This panel closes the left side of the motor bay, carries the bay's two fans and comes off for service.

Datum: forward from the hood's edge, inboard from the truck's outer skin, heights from the floor.

- Hood ends at 0; the next panel starts at 506 mm. Both are upright to 1,244 high, turn in with a 70 mm outside radius, and slope to 133 inboard at 1,382; the two flats would meet at 1,278.
- Skirt below: top at 675. Top cover: edge 139 inboard, 1,368 high.
- Frames with M6 threads: 73 and 497 forward, at heights 760 and 1,180. I can set the frames back to suit your sheet.
- Fans: 120 mm square, M4 on a 105 mm square, centred 210 and 350 forward, 1,080 high; 250 m³/h each. They lie flat on your sheet, with a 116 mm opening round a 50 mm hub on four 5 mm struts, two upright and two level, and their blades start 9.7 mm behind it.

Fingers must stay out of the fans. 200 a year, indoors.

Nothing loads this panel but two light fans and the hands that lift it off, so 1.9 mm DC01 is enough, laser-cut and bent once. The bend repeats the neighbours' 70 mm outside radius, so the skin runs through.

It spans 4 to 504 mm, which leaves 4 mm to the hood and 2 to the next panel. It starts at 680, 5 over the skirt, and its sloped edge stops about 5 mm outside the top cover.

Each fan breathes through twelve slots, 92 × 6 mm at 10 mm pitch. That is 6,500 mm², but the fan's frame, struts and hub cover part of it and leave about 4,200 mm² for 69 l/s, or 16.4 m/s. The 4 mm webs between the slots cover nearly two fifths of the field. At 6 mm wide the slots let a fingertip in, and ISO 13857 then asks for 10 mm to the blades; there are 9.7 + 1.9 = 11.6 mm. Slots 8 mm wide would slow the air to 15 m/s, but they need 20 mm and would miss it by 8.4 mm. The reach to the blades is still to be tested. Four 4.5 mm holes hold each fan. Four 6.6 mm holes meet the frames. The outline and the slots get a 0.3 mm edge break, since hands grip them.

The part in CadQuery (millimetres):

```python
"""Left bay panel, drawn as the right one and then mirrored.

In the result x runs inboard from the outer skin, y forward and z up. The origin is the panel's rear lower corner, 4 forward of the hood's edge and 680 above the floor.
The constants give heights from the floor, and y from a line 270 behind the hood's edge.
"""

import math
import cadquery as cq

T2 = 1.9
T16 = 15.88
CLEAR = {4: 4.5, 6: 6.6}  # ISO 273 medium
EDGE_BREAK = 0.3  # on the outline and the slots; the round holes are only deburred
SIDES = (-1, 1)
REAR_WALL_Y = 775
SEAM = 4
HOOD_D = 270
NOTCH_Z = 680
KNEE_Z = 1278
HOOD_TOP = 1382
SHOULDER = 133
KNEE_R = 70
HOOP_Y = (335, REAR_WALL_Y - T16)
PANEL_SCREW_Z = (760, 1180)
FAN_PITCH = 105
FAN_AT = [(480, 1080), (620, 1080)]
FAN_SCREWS = [(u * FAN_PITCH / 2, v * FAN_PITCH / 2) for u in SIDES for v in SIDES]

y0, y1 = HOOD_D + SEAM, REAR_WALL_Y - 1
knee, top = KNEE_Z - NOTCH_Z, HOOD_TOP - NOTCH_Z
tilt = math.atan2(SHOULDER, HOOD_TOP - KNEE_Z)  # of the shoulder, from upright
bend_z = knee - KNEE_R * math.tan(tilt / 2)


def on_bend(r, angle):
    """A point of the knee's section, at radius r."""
    return (r * math.cos(angle) - KNEE_R, bend_z + r * math.sin(angle))


def is_break(edge):
    """Whether an edge belongs to the outline or a slot, not to the sheet's thickness or the ends of its bend."""
    bend_line = abs(edge.Center().z - knee) < 50 and edge.BoundingBox().ylen > 1
    return edge.Length() > 2 * T2 and not bend_line


fans = [(y - y0, z - NOTCH_Z) for y, z in FAN_AT]
slots = [(y, z + 10 * (i - 5.5)) for y, z in fans for i in range(12)]
fan_screws = [(y + u, z + v) for y, z in fans for u, v in FAN_SCREWS]
panel_screws = [(y + T16 / 2 - y0, z - NOTCH_Z) for y in HOOP_Y for z in PANEL_SCREW_Z]

# the bent sheet
panel = (
    cq.Workplane("XZ")
    .moveTo(0, 0)
    .lineTo(*on_bend(KNEE_R, 0))
    .threePointArc(on_bend(KNEE_R, tilt / 2), on_bend(KNEE_R, tilt))
    .lineTo(-SHOULDER, top)
    .lineTo(-SHOULDER - T2 * math.cos(tilt), top - T2 * math.sin(tilt))
    .lineTo(*on_bend(KNEE_R - T2, tilt))
    .threePointArc(on_bend(KNEE_R - T2, tilt / 2), on_bend(KNEE_R - T2, 0))
    .lineTo(-T2, 0)
    .close()
    .extrude(y0 - y1)
)

# cooling slots, too narrow for a finger to reach the blades 11.6 behind the outer face
panel = panel.copyWorkplane(cq.Workplane("YZ")).pushPoints(slots).slot2D(92, 6).cutBlind(-5)
panel = panel.edges().filter(is_break).chamfer(EDGE_BREAK)

# screw holes
panel = panel.copyWorkplane(cq.Workplane("YZ")).pushPoints(fan_screws).circle(CLEAR[4] / 2).cutBlind(-5)
panel = panel.copyWorkplane(cq.Workplane("YZ")).pushPoints(panel_screws).circle(CLEAR[6] / 2).cutBlind(-5)

result = panel.mirror("YZ")
```
